Close the nose end of a drone's hull against rain, between two plates 42 mm apart. Datum: hull centre on the lower plate; x aft, y sideways, z up.

- Both plates have 3.4 mm screw holes at (−115, ±35). The lower plate, 2 mm thick, has 3.4 mm locating holes at (−101.2, ±51).
- A hinge fork stands at each front corner, 34 wide. The centre of its back face is at (−92.3, ±62.8), and it points outward at 49° to the nose line. That face carries 1.5 mm foam, which you squeeze to 1 mm along the nose-side edge.
- A removable nose cover seats at x = −122, with M3 screws at y ±45, z 8.5. Its gasket rim is 54 × 28 inside, centred at z 23. Fingers must reach the wiring through there.

Edges are bedded in sealant. We build 60 a year, and customers ask for changes.

Sixty a year with changes rules out a mould, so I sinter the wall in PA12, 2 mm thick. Hooks and bosses then come in one piece.

At each end a hook runs along the fork's flank with 0.4 mm of play and turns in behind it. Its 4 mm thick tongue stands 1 mm off the fork's back and presses the outer 6 mm of the foam. A 3.1 mm peg under the tongue drops into the locating hole, so the foam can't push the hook's foot away. The peg is 1.8 mm long and stays inside the 2 mm plate.

That peg alone wouldn't hold the hook's head. At about 0.03 MPa the foam pushes with 0.03 × 6 × 42 = 7.6 N, and the 2 mm wall runs free for 27 mm from the post's web, so I reckon the head would give by about 0.4 mm and the foam there would be squeezed to only 1.4 mm, not 1 mm. So each tongue has the same peg on its top end, which leaves the head only the 0.15 mm of play that the foot has. I ask the upper plate's designer for a 3.4 mm hole for it at (−101.2, ±51); that plate is 2 mm thick too. It goes on after the forks, when the foam has already pushed the heads back, but the pegs taper to 2.1 mm at the tip and enter their holes up to 0.65 mm off centre.

Two 8 mm posts fill the full 42 mm and take a threaded insert at each end. They stand 1 mm clear of the wall's inner face, so a 4 mm web ties each one to it. Two short bosses hold the inserts for the nose cover.

The opening is 52 × 26 mm with 4 mm corners. That leaves 1 mm of wall inside the cover's rim, so the gasket is backed all round.

The part in OpenSCAD (millimetres):

```openscad
// Front wall.

$fn = 96;
eps = 0.01;

INSERT_D = 4;
INSERT_L = 6;
PLATE = 2;
FLOOR_Z = 305;
FRAME_GAP = 42;
NOSE_X = -122;
WALL = 2;
POST_D = 8;
FRONT_POST = [NOSE_X + 7, 35];
SERVICE_WINDOW = [52, 26];
SERVICE_Z = 328;
GASKET_GAP = 1;
// the wall hooks behind its forks and is pegged to both plates
HOOK_TIP = 11;
HOOK_T = 4;
HOOK_PLAY = 0.4;
HOOK_LEG = 1.6;
PEG_D = 3.1;
HINGE_AT = [118.5, 93];
ARM_YAW = 49;
FORK_W = 34;
FORK_BACK = -40;
NOSE_SCREW = [45, 313.5];

HOOK_LAND = FORK_BACK - GASKET_GAP;
PEG_AT = [HOOK_LAND - HOOK_T / 2, HOOK_TIP + 3.5];
HOOK_FLANK = FORK_W / 2 + HOOK_PLAY;

module both_sides() {
    children();
    mirror([0, 1, 0]) children();
}

// The unit normal to the right of the way from a to b.
function right(a, b) = let (d = (b - a) / norm(b - a)) [d.y, -d.x];

// The corners of a polyline, moved to the right of its direction.
function inset(points, by) =
    let (last = len(points) - 1)
    [for (k = [0:last])
        let (a = right(points[max(k - 1, 0)], points[max(k, 1)]),
             b = right(points[min(k, last - 1)], points[min(k + 1, last)]))
        points[k] + (a + b) * by / (1 + a * b)];

// The plan position of a point given along and across the front arm at +y.
function at_hinge(u, v) = [
    -(HINGE_AT.x + u * cos(ARM_YAW) - v * sin(ARM_YAW)),
    HINGE_AT.y + u * sin(ARM_YAW) + v * cos(ARM_YAW)
];

// A hole for a threaded insert, up from the origin.
module insert_hole() {
    translate([0, 0, -eps]) cylinder(d = INSERT_D, h = INSERT_L + 1 + eps);
}

// A wall's section: a polyline, and its inset one wall to the right.
module wall_band(line) {
    inner = inset(line, WALL);
    polygon(concat(line, [for (k = [len(inner) - 1:-1:0]) inner[k]]));
}

// Runs along a fork's flank from u = reach, and presses the gasket on the fork's back.
module wall_hook(reach) {
    back = HOOK_LAND - HOOK_T;
    outer = HOOK_FLANK + HOOK_LEG;
    corners = [
        [reach, HOOK_FLANK], [reach, outer], [back, outer],
        [back, HOOK_TIP], [HOOK_LAND, HOOK_TIP], [HOOK_LAND, HOOK_FLANK]
    ];
    linear_extrude(FRAME_GAP) polygon([for (p = corners) at_hinge(p.x, -p.y)]);

    // a peg at foot and head, against the foam's push
    peg = PLATE - 0.7;
    translate(concat(at_hinge(PEG_AT.x, -PEG_AT.y), [FRAME_GAP / 2]))
        hull() {
            cylinder(d = PEG_D, h = FRAME_GAP + 2 * peg, center = true);
            cylinder(d = PEG_D - 1, h = FRAME_GAP + 2 * (peg + 0.5), center = true);
        }
}

module at_nose_screw() {
    translate([NOSE_X, NOSE_SCREW[0], NOSE_SCREW[1] - FLOOR_Z]) rotate([0, 90, 0]) children();
}

module service_window() {
    r = 4;
    translate([NOSE_X - eps, 0, SERVICE_Z - FLOOR_Z])
        rotate([90, 0, 90])
            linear_extrude(WALL + 2 * eps)
                offset(r = r) square(SERVICE_WINDOW - [2 * r, 2 * r], center = true);
}

half = [[NOSE_X, 54], at_hinge(-27, -FORK_W / 2 - 1.5)];

difference() {
    union() {
        linear_extrude(FRAME_GAP)
            wall_band(concat([for (k = [1, 0]) [half[k].x, -half[k].y]], half));
        both_sides() {
            wall_hook(-26.5);
            translate([NOSE_X, FRONT_POST.y - 2, 0])
                cube([FRONT_POST.x - NOSE_X, 4, FRAME_GAP]);
            at_nose_screw() cylinder(d = POST_D, h = INSERT_L + 2.5);
            translate(FRONT_POST) cylinder(d = POST_D, h = FRAME_GAP);
        }
    }
    both_sides() {
        at_nose_screw() insert_hole();
        translate(FRONT_POST) {
            insert_hole();
            translate([0, 0, FRAME_GAP]) mirror([0, 0, 1]) insert_hole();
        }
    }
    service_window();
}
```
